A round wire guard holds a soft dust pad over an air inlet. Its rings need joining to each other, and four equal spokes, a quarter turn apart, do this. Design the spoke.

The rings are of 2 mm stainless wire and lie in one plane. Measured from the guard's centre, their mean radii are 53.5, 81, 108.5, 136 and 163.5 mm. The spokes lie directly under them, against the pad, and are resistance-welded wherever they cross. A smaller ring at 26 mm is held by other means.

The guard is taken off every three months to wash the pad, by hand, so no loose end may stick out past the outer ring. It should block little air. The load is no more than a hand's grip. We need 6,000 a year.

One straight wire would meet each ring at a single weld, and its outer end would be a point to scratch a hand. I bend the wire into a hairpin instead. Its two legs lie 24 mm apart and give two welds on each of the four inner rings, so the rings can't twist about the spoke.

The closed end lies at 163.5 mm, under the outer ring, and is welded there. No wire end points outward. The two cut ends stop at 49 mm, about 3 mm inside the 53.5 mm ring where the legs cross it, which leaves enough wire for the weld.

The wire is 2 mm stainless steel, like the rings, so that both heat alike in welding. It needs two bends of 3 mm radius in one plane, done on a wire bender without a special tool.

CAD program (CadQuery, mm):

```python
"""Guard spoke."""

import cadquery as cq

WIRE = 2
GUARD_RINGS = [26 + 27.5 * i for i in range(6)]
SPOKE_W, SPOKE_FROM, SPOKE_BEND = 24, 49, 3

y = SPOKE_W / 2
path = (
    cq.Workplane("XY")
    .moveTo(SPOKE_FROM, -y)
    .lineTo(GUARD_RINGS[-1] - SPOKE_BEND, -y)
    .tangentArcPoint((GUARD_RINGS[-1], -y + SPOKE_BEND), relative=False)
    .lineTo(GUARD_RINGS[-1], y - SPOKE_BEND)
    .tangentArcPoint((GUARD_RINGS[-1] - SPOKE_BEND, y), relative=False)
    .lineTo(SPOKE_FROM, y)
    .wire()
)
spoke = cq.Workplane("YZ", origin=(SPOKE_FROM, -y, 0)).circle(WIRE / 2).sweep(path)

result = spoke
```
